Where a robot's cable bundle, 27 mm thick with plugs on its ends that need a 40 mm way, passes through a turning joint, it needs a smooth way through a steel tube, because it twists and rubs there by up to 185° each way. The tube has a 54 mm bore and is 114 mm long; its far end butts against a wall with a 54 mm hole, and its near end, whose outer edge is chamfered down to 58.4 mm, is later pushed through a shaft seal of 60 mm bore. The piece must stay put without turning in the tube, and 2,000 are needed a year.

The cable's sheath should rub on something slippery and soft, so I choose acetal, turned from tube. The wall is 2.4 mm, and 2.54 mm where it grips the tube, which leaves a 49 mm bore for the plugs.

A press fit along the whole length would be hard to push home. Only the first 20 mm, at the near end, is 54.08 mm across and grips the 54 mm bore. The rest is 53.8 mm and slides in freely.

Alone, this grip would fail in the cold. Acetal shrinks about 0.0001 per kelvin more than steel, which is 0.0054 mm on 54 mm, so the 0.08 mm of press is gone 15 K below the temperature of assembly, and the liner could turn. So the gripping length has two grooves, 2 mm wide and 51.6 mm across at the bottom, for O-rings 50 x 1.5. The tube squeezes their cord by a fifth, and still by a sixth when it is 20 K colder; 1.3 mm of wall is left under them. At 0.5 N per millimetre of cord and a friction of 0.5, the two hold about 2 N m, while a bundle that leans on the bore with 50 N, at a friction of 0.3, drags with 0.4 N m. The rings go in wetted with alcohol, which dries; grease would stay, and take most of their friction away.

A collar 3 mm thick stops the liner against the tube's near end. It goes through the 60 mm seal ahead of the tube. A free lip is 1 to 2 mm smaller than its shaft, so a square edge 58 mm across could catch and cut it. The collar therefore tapers from 56 mm in front to 58.4 mm at the tube, where the tube's own chamfer takes over. The far end finishes flush with the tube, because a wall stands there. Both mouths flare over 4 mm, so the bundle never bends over a sharp edge.

CAD program (build123d, mm):

```python
"""Cable liner, along Z: the tube's near end lies at z = -72, its far end at z = 42."""

import math
from collections import namedtuple
from build123d import *

UP, DOWN = (Align.CENTER, Align.CENTER, Align.MIN), (Align.CENTER, Align.CENTER, Align.MAX)
CENTRE = ((0, 0),)
Facing = namedtuple("Facing", "name plane d cored points", defaults=(0, CENTRE))
Spigot = namedtuple("Spigot", Facing._fields, defaults=(CENTRE,))
Milled = namedtuple("Milled", "name plane length width points", defaults=(CENTRE,))
Seat = namedtuple("Seat", "name plane d depth cored lead", defaults=(0, 0))
BackFace = namedtuple("BackFace", "name plane d depth bore")
Undercut = namedtuple("Undercut", "name plane radius arc d depth")
Slot = namedtuple("Slot", "name plane points length width depth")
DowelSlot = namedtuple("DowelSlot", Slot._fields)
Track = namedtuple("Track", "name plane radius arc width depth corner")
Notch = namedtuple("Notch", "name plane length")
Tapped = namedtuple("Tapped", "name plane points d depth pitch", defaults=(None,))


def polar(r, angle, about=(0, 0)):
    return about[0] + r * math.cos(math.radians(angle)), about[1] + r * math.sin(math.radians(angle))


def bolt_circle(d, count, start=None):
    return tuple(polar(d / 2, (180 / count if start is None else start) + 360 * k / count) for k in range(count))


SKIM = 9  # a facing cut clears this height
BACK_FACE_WIDTH = 5
PITCH = {3: 0.5, 4: 0.7, 5: 0.8, 6: 1, 8: 1.25, 10: 1.5, 12: 1.75}
NOTCH_DEPTH = 1
Reducer = namedtuple("Reducer", "flange thick pilot depth body out_d out_z screw holes out_screw out_holes out_thread bore ratio")
MAIN = Reducer(250, 22, 200, 30, 210, 176, 42, 10, bolt_circle(230, 16), 12, bolt_circle(145, 16), 22, 60, 36.75)
TUBE_D = 60
TUBE_BORE = 54
TUBE_END = -72


def outline(points, plane=Plane.XZ):
    """A closed sketch through the points; a third number rounds that corner."""
    with BuildSketch(plane) as sketch:
        with BuildLine():
            Polyline(*[p[:2] for p in points], close=True)
        make_face()
        for x, y, radius in (p for p in points if len(p) == 3):
            fillet(sketch.vertices().sort_by_distance((x, y, 0))[0], radius)
    return sketch.sketch


def turned(profile, plane=Plane.XY):
    """The profile (radius, height) revolved about the plane's normal."""
    with BuildPart() as part:
        revolve(outline(profile), Axis.Z)
    return plane * part.part


def sleeve(bore, d, z0, z1, lead=0):
    """The profile of a plain ring, its outer edges broken."""
    outer = [(d / 2 - lead, z0), (d / 2, z0 + lead), (d / 2, z1 - lead), (d / 2 - lead, z1)] if lead else [(d / 2, z0), (d / 2, z1)]
    return [(bore / 2, z0), *outer, (bore / 2, z1)]


def wrap(circles):
    """A band round circles (x, y, radius), given anticlockwise: each circle with the angles at which the band meets and leaves it."""
    ways = [math.degrees(math.atan2(b[1] - a[1], b[0] - a[0]) - math.acos((a[2] - b[2]) / math.dist(a[:2], b[:2]))) for a, b in zip(circles, [*circles[1:], circles[0]])]
    return [(circle, ways[k - 1], ways[k]) for k, circle in enumerate(circles)]


def hull(circles, plane=Plane.XY):
    """A sketch of arcs and tangents round the circles."""
    with BuildSketch(plane) as sketch:
        with BuildLine():
            for (a, meets, leaves), b in zip(wrap(circles), [*circles[1:], circles[0]]):
                CenterArc(a[:2], a[2], meets, (leaves - meets) % 360)
                Line(polar(a[2], leaves, a), polar(b[2], leaves, b))
        make_face()
    return sketch.sketch


def curved_slot(radius, arc, width, plane=Plane.XY):
    with BuildSketch(plane) as sketch:
        SlotArc(Edge.make_circle(radius, start_angle=-arc, end_angle=arc), width)
    return sketch.sketch


def sector(inner, outer, arc, corner=0, plane=Plane.XY):
    """A part of a ring, so many degrees to each side of x, its corners rounded."""
    with BuildSketch(plane) as sketch:
        with BuildLine():
            for radius, side in ((inner, 1), (outer, -1)):
                CenterArc((0, 0), radius, -arc, 2 * arc)
                Line(polar(inner, side * arc), polar(outer, side * arc))
        make_face()
        if corner:
            fillet(sketch.vertices(), corner)
    return sketch.sketch


def machine(features):
    """Cuts the features from the part that is being built."""
    for f in features:
        if isinstance(f, Seat):
            mouth = [(f.d / 2, -f.lead), (f.d / 2 + f.lead + 0.2, 0.2)] if f.lead else [(f.d / 2, 0.2)]
            add(turned([(0, -f.depth), (f.d / 2, -f.depth), *mouth, (0, 0.2)], f.plane), mode=Mode.SUBTRACT)
        elif isinstance(f, BackFace):
            with Locations(f.plane.offset(-f.depth)):
                Cylinder(f.d / 2, BACK_FACE_WIDTH, align=DOWN, mode=Mode.SUBTRACT)
        elif isinstance(f, Track):
            extrude(sector(f.radius - f.width / 2, f.radius + f.width / 2, f.arc, f.corner, f.plane), -f.depth, mode=Mode.SUBTRACT)
        elif isinstance(f, Undercut):
            extrude(curved_slot(f.radius, f.arc, f.d, f.plane.offset(-f.depth)), -BACK_FACE_WIDTH, mode=Mode.SUBTRACT)
        elif isinstance(f, Notch):
            vee = outline([(0, -NOTCH_DEPTH), (2 * NOTCH_DEPTH, NOTCH_DEPTH), (-2 * NOTCH_DEPTH, NOTCH_DEPTH)], Plane(f.plane.origin, f.plane.y_dir, f.plane.x_dir))
            extrude(vee, f.length / 2, both=True, mode=Mode.SUBTRACT)
        elif isinstance(f, (Slot, DowelSlot)):
            reach = (f.length - f.width) / 2
            for x, y in f.points:
                extrude(hull([(x - reach, y, f.width / 2), (x + reach, y, f.width / 2)], f.plane), -f.depth, mode=Mode.SUBTRACT)
        else:
            with Locations(*[f.plane.location * Pos(*p) for p in f.points]):
                if isinstance(f, (Facing, Spigot)):
                    add(turned(sleeve(f.cored, f.d, 0, SKIM)), mode=Mode.SUBTRACT)
                elif isinstance(f, Milled):
                    Box(f.length, f.width, SKIM, align=UP, mode=Mode.SUBTRACT)
                elif isinstance(f, Tapped):
                    pitch = f.pitch or PITCH[f.d]
                    core, end = (f.d - pitch) / 2, -f.depth - 2 * pitch
                    add(turned([(0, end), (core, end), (core, -f.depth), (f.d / 2, -f.depth), (f.d / 2, 1), (0, 1)]), mode=Mode.SUBTRACT)
                else:
                    add(turned(sleeve(0, f.d, -f.depth, 1)), mode=Mode.SUBTRACT)


LINER_BORE, LINER_ENDS = TUBE_BORE - 5, (TUBE_END - 3, MAIN.out_z)
GROOVE_D, GROOVE_WIDTH = 51.6, 2  # for O-rings 50 x 1.5, which hold the liner when the cold has loosened its press
LINER_GROOVES = [(r, z) for start in (TUBE_END + 5, TUBE_END + 13)
                 for r, z in ((TUBE_BORE / 2 + 0.04, start), (GROOVE_D / 2, start), (GROOVE_D / 2, start + GROOVE_WIDTH), (TUBE_BORE / 2 + 0.04, start + GROOVE_WIDTH))]
# The collar's taper opens the seal's lip, and ends at the tube's own chamfer
CABLE_LINER = [(LINER_BORE / 2 + 2.5, LINER_ENDS[0]), (TUBE_D / 2 - 2, LINER_ENDS[0]), (TUBE_D / 2 - 0.8, TUBE_END), (TUBE_BORE / 2 + 0.04, TUBE_END), *LINER_GROOVES, (TUBE_BORE / 2 + 0.04, TUBE_END + 20),
               (TUBE_BORE / 2 - 0.1, TUBE_END + 21), (TUBE_BORE / 2 - 0.1, LINER_ENDS[1]), (LINER_BORE / 2 + 1.5, LINER_ENDS[1]), (LINER_BORE / 2, LINER_ENDS[1] - 4), (LINER_BORE / 2, LINER_ENDS[0] + 4)]
profile = CABLE_LINER
features = ()

with BuildPart() as piece:
    revolve(outline(profile), Axis.Z)
    machine(features)

result = piece.part
```
